- Inside a robot's base, holds the in-line connector that joins the supply cable to the arm.
- Datum: a point on the flat underside of the base's web, 51.5 mm out from the column's axis. X points outward, Y sideways, Z up.
- M3 threads in the web at (0, 8) and (0, 17).
- The connector's body is 9.4 mm along X and 12.4 mm along Z. It lies along Y, centred at X 0, Z −15, and snaps into a 1.5 mm panel whose rear face is at Y 1.5.
- Room: outside the washers of the joint's screws, which reach 41 mm from the column's axis, and inside the Ø130 bore; 50 mm below the web.
- Plugged by hand from below, up to 50 N along Y.
- Dry, indoors; 600 a year.

A flat panel square to the web is all this needs, so an angle of sheet does it: laser cut, then one bend. The connector's catches fix the thickness at 1.5 mm. I take 5052-H32, which bends over an inner radius of 1.5 mm without cracking.

The width is 17 mm. That keeps the inner edge 2 mm off the washers, and the far corner, at √(60² + 22²) = 63.9 mm, 1.1 mm inside the bore. The flange is 22 mm long for two screws, which also stop it from turning.

The leg hangs 26 mm down. Its window is 9.7 × 12.7 mm, 0.15 mm clear on each side, and leaves 3.65 mm strips beside it. The weakest section runs through the first screw's hole: 50 N × 14.25 mm on 13.6 mm of width gives about 140 MPa. The strips at the window's top edge see 116. Both stay under the sheet's yield of some 190.

CAD program (CadQuery, mm):

```python
"""Plug holder. Its flange lies under z = 0 and runs along +Y; its leg hangs down."""

import cadquery as cq

HOLDER = (17, 22, 26)
HOLDER_THICK = 1.5
HOLDER_SCREWS = (8, 17)
INLINE_DEPTH, INLINE = 15, (9.4, 12.4)  # how far the connector hangs under the web, and its section
CLEARANCE = {2.5: 2.7, 3: 3.4, 4: 4.5, 5: 5.5, 6: 6.6}

WINDOW = tuple(size + 0.3 for size in INLINE)

(width, flange, leg), t = HOLDER, HOLDER_THICK

section = (
    cq.Workplane("YZ")
    .moveTo(0, -leg)
    .lineTo(t, -leg)
    .lineTo(t, -2 * t)
    .tangentArcPoint((2 * t, -t), relative=False)
    .lineTo(flange, -t)
    .lineTo(flange, 0)
    .lineTo(2 * t, 0)
    .tangentArcPoint((0, -2 * t), relative=False)
    .close()
)
screws = (
    cq.Workplane("XY")
    .pushPoints([(0, y) for y in HOLDER_SCREWS])
    .circle(CLEARANCE[3] / 2)
    .extrude(-t)
)
# the in-line connector: on the leg's inner face
window = cq.Workplane("XZ", origin=(0, t, -INLINE_DEPTH)).rect(*WINDOW).extrude(t)

holder = section.extrude(width / 2, both=True).cut(screws).cut(window)

result = holder
```
